Design the rear wall of a welded rover body that carries the operator's controls. It fits between side plates 230 mm apart, stands on the floor 7 mm ahead of the floor's rear edge, and ends under a frame 154 mm higher, whose rear edge lies 14 mm behind the floor's. It may bulge to 45 mm behind the floor's edge. It must hold a stop button (22 mm neck, 40 mm head, 47 mm deep inside) that a hand can strike from behind, a battery isolator (44 mm body, 54 mm nut) and a charging socket (20 mm thread). The battery inside ends 46 mm ahead of the floor's edge. Above it a 2 mm electronics tray, 80 mm over the floor, ends 14 mm ahead of that edge. Rain and hoses reach this wall. We build 40 a year.

A straight wall would leave too little depth behind the stop button, so the wall bulges. I fold it from one piece of 2 mm 5052 sheet, laser-cut with its holes and bent twice by 38 degrees at an inside radius of 3 mm. Three separate plates would add two long welds that have to be watertight.

The folds give three facets. The middle one is upright, 56 mm high and 42 mm behind the floor's edge. The stop button sits in its centre in a 22.3 mm hole, square to the hand, and its contacts end about 9 mm short of the tray and 41 mm short of the battery.

The lower facet is 79 mm long and faces down and back, so water runs off the isolator and the socket. Their holes, 44.5 and 20.2 mm, stand 90 mm apart, which leaves room for the isolator's 54 mm nut and for fingers at the socket's cap. The upper facet leans forward to meet the frame.

CAD program (build123d, mm):

```python
"""Rear wall. x runs to the rear, with the floor's rear edge at x = 194; y runs across from the middle; z is up, with the floor's top at z = -162.5."""

import math
from build123d import *

DECK_T = 2.5
GASKET_T = 2
FRAME_T = 4
TUB_Y, SIDE_T, FLOOR_T, TUB_BEND, TUB_FLOOR, END_T = 119, 4, 2.5, 3, -165, 2
REAR_WALL = 236
REAR_SHOULDER = -44
REAR_KNEE = -100
REAR_RAKE = 38
STOP_AT, STOP_HOLE = (0, -72), 22.3  # on the upright of the rear wall
SWITCH_AT, SWITCH_HOLE, SOCKET_AT, SOCKET_HOLE = (-45, 0), 44.5, (45, 0), 20.2  # on the rake below it
FLAT = (Align.CENTER, Align.CENTER, Align.MIN)
TUB_TOP = -DECK_T - GASKET_T - FRAME_T
TUB_IN, FLOOR = TUB_Y - SIDE_T, TUB_FLOOR + FLOOR_T


def outline(corners):
    """A sketch from corners (x, y) or (x, y, radius)."""
    with BuildSketch() as sketch:
        Polygon(*[p[:2] for p in corners], align=None)
        for x, y, radius in (p for p in corners if len(p) > 2 and p[2]):
            fillet(sketch.vertices().sort_by_distance((x, y, 0))[0], radius)
    return sketch.sketch


def strip(path, thickness):
    """The corners of a sheet's section: the path with its radii is one face, and the metal lies to its left."""
    other = []
    for k, p in enumerate(path):
        ways = [(Vector(*b[:2]) - Vector(*a[:2])).normalized() for a, b in zip(path[max(k - 1, 0):k + 1], path[max(k - 1, 0) + 1:k + 2])]
        left = sum((w.rotate(Axis.Z, 90) for w in ways), Vector()).normalized()
        q = Vector(*p[:2]) + left * thickness / left.dot(ways[0].rotate(Axis.Z, 90))
        other.append((q.X, q.Y, p[2] - math.copysign(thickness, ways[0].cross(ways[1]).Z)) if len(p) > 2 else (q.X, q.Y))
    return [*path, *other[::-1]]


def across(corners, y0, y1, mode=Mode.ADD):
    """Extrudes an outline in x and z from y0 to y1."""
    return extrude(Plane.XZ.offset(-y0) * outline(corners), amount=y1 - y0, dir=(0, 1, 0), mode=mode)


def rods(places, diameter, z0, z1, plane=Plane.XY, mode=Mode.ADD):
    with Locations(*[plane.location * Pos(x, y, min(z0, z1)) for x, y in places]):
        Cylinder(diameter / 2, abs(z1 - z0), align=FLAT, mode=mode)


def holes(places, diameter, z0, z1, plane=Plane.XY):
    rods(places, diameter, z0, z1, plane, Mode.SUBTRACT)


REAR_SLANT = (REAR_KNEE - FLOOR) / math.cos(math.radians(REAR_RAKE))
REAR_FOOT = (REAR_WALL - REAR_SLANT * math.sin(math.radians(REAR_RAKE)), FLOOR)
REAR_HEAD = (REAR_WALL - (TUB_TOP - REAR_SHOULDER) * math.tan(math.radians(REAR_RAKE)), TUB_TOP)
RAKE = Plane(((REAR_FOOT[0] + REAR_WALL) / 2, 0, (FLOOR + REAR_KNEE) / 2), x_dir=(0, 1, 0), z_dir=Vector(1, 0, 0).rotate(Axis.Y, REAR_RAKE))  # the middle of the wall's lower facet

with BuildPart() as wall:
    across(strip([REAR_FOOT, (REAR_WALL, REAR_KNEE, TUB_BEND + END_T), (REAR_WALL, REAR_SHOULDER, TUB_BEND + END_T), REAR_HEAD], END_T), -TUB_IN, TUB_IN)
    holes([STOP_AT], STOP_HOLE, REAR_WALL - END_T, REAR_WALL, Plane.YZ)
    holes([SWITCH_AT], SWITCH_HOLE, -2 * END_T, END_T, RAKE)
    holes([SOCKET_AT], SOCKET_HOLE, -2 * END_T, END_T, RAKE)

result = wall.part
```
